A robot's cabinet door turns on two pins, one at its top and one at its foot. For refurbishing, the door must come off without dismantling the frame.

- Each pin stands on the flat end of the door's frame, over an M5 thread.
- It turns in a plastic bush of 8 mm bore. The bush's far end lies 8.5 mm from the door at the foot, and 9.5 mm at the top. A separate washer carries the door's weight.
- The pin must come out from outside, through the bush.
- Side load: a person leaning on the open door's free edge with 200 N puts about 100 N on each pin.
- Wiped with disinfectant, never oiled.
- 300 a year, the same part at both ends.

If the pin is a sleeve held by a screw along its middle, the screw comes out first, the pin follows through the bush, and that hinge is undone. So I make a plain tube: 7.94 mm outside, with a 5.5 mm hole for the M5 screw.

Its length matters most. The screw must clamp the pin against the door and never pinch the bush. At 11 mm the pin stands 1.5 mm past the upper bush and 2.5 mm past the lower one, so one length does for both.

The play of 0.06 mm in the bush lets it turn dry. A side load of 100 N is small for a steel pin backed by its screw. Stainless 303 turns easily and needs no plating under daily disinfectant. The pin is turned, drilled through and parted off in one go. Both outer edges have a 0.3 mm chamfer, so it slides into the plastic without shaving it.

CAD program (build123d, mm):

```python
"""Door pin."""

from build123d import *

CLEAR = {3: 3.4, 4: 4.5, 5: 5.5, 8: 8.5}
PIVOT_D = 8
PIVOT_L = 11


def broken(*corners):
    """A turned outline as (radius, height) from (diameter, height); a third number chamfers that corner."""
    points, out = [Vector(c[0] / 2, c[1]) for c in corners], []
    for k, (corner, at) in enumerate(zip(corners, points)):
        beside = (points[k - 1], points[(k + 1) % len(points)])
        out += [at + (p - at).normalized() * corner[2] for p in beside] if len(corner) > 2 else [at]
    return [(round(p.X, 4), round(p.Y, 4)) for p in out]


def half_section(outline, plane=Plane.XZ):
    with BuildSketch(plane) as section:
        with BuildLine():
            Polyline(*outline, close=True)
        make_face()
    return section.sketch


JOURNAL_D = PIVOT_D - 0.06
DOOR_PIN = broken((CLEAR[5], 0), (JOURNAL_D, 0, 0.3), (JOURNAL_D, PIVOT_L, 0.3), (CLEAR[5], PIVOT_L))

with BuildPart() as pin:
    revolve(half_section(DOOR_PIN), Axis.Z)

result = pin.part
```
